- Shields the front edge of an exoskeleton's thigh bar from scuffs, and can be renewed by itself.
- The bar is anodised aluminium, 12 mm thick, and this edge is flat and in plain view.
- Two M3 threads, 6 mm deep, lie on the middle line of the edge, 54 mm apart. The upper one is 104 mm below the hip axis.
- The limb's covers stand only 2 mm proud of the edge. The strip shouldn't stand out beyond them.
- As the thigh is set shorter, the side wall of the knee's guide cap slides up along this edge, 0.2 mm off it. Its top comes to 165 mm below the hip axis at the shortest latched setting, and to 164 mm at the stop. The strip must stay clear of it.
- Carries no load except knocks and rubbing clothes.
- Needed: 100 a year.

Only the surface matters here, so the strip is as plain as it can be: 1.5 mm 5052-H32 sheet, laser-cut, tumbled and anodised. At that thickness it stays 0.5 mm inside the line of the covers, though the button heads of its M3 screws, 1.65 mm high, stand about 1.2 mm beyond it. Being aluminium like the bar, it sets up no corrosion pair with it.

It is 8 mm wide, which leaves 2 mm of the 12 mm edge bare on each side, so a slight misalignment doesn't overhang. The length of 64 mm carries it 5 mm past each screw. That leaves 3.3 mm of metal beyond each 3.4 mm hole, enough to keep the ends from lifting. These clearance holes also take up the spacing error of the two threads.

The guide cap rules out a longer strip: with 7 mm past each screw, the lower end would lie 165 mm below the hip axis, so the cap would touch it at the shortest setting and run 1 mm into it before reaching the stop. With 5 mm, the end lies at 163 mm, which leaves 1 mm free at the stop. Both ends are alike, so the strip fits either way up.

The corners have a 1 mm radius, and tumbling takes off the laser's burr, since clothes and hands brush along the strip.

The part in CadQuery (millimetres):

```python
"""Wear strip."""

import cadquery as cq

CLEAR = {2.5: 2.9, 3: 3.4, 4: 4.5, 5: 5.5, 6: 6.6}
STRIP_SCREWS = (-104, -158)
STRIP = (8, -99, -163, 1.5)  # width, upper and lower end, thickness; the guide cap comes up to -164

thickness = STRIP[3]
strip = (
    cq.Workplane("XY")
    .center(0, (STRIP[1] + STRIP[2]) / 2)
    .rect(STRIP[0], STRIP[1] - STRIP[2])
    .extrude(thickness)
    .edges("|Z")
    .fillet(1)
    .faces(">Z")
    .workplane(origin=(0, 0, thickness))
    .pushPoints([(0, y) for y in STRIP_SCREWS])
    .hole(CLEAR[3])
)

result = strip
```
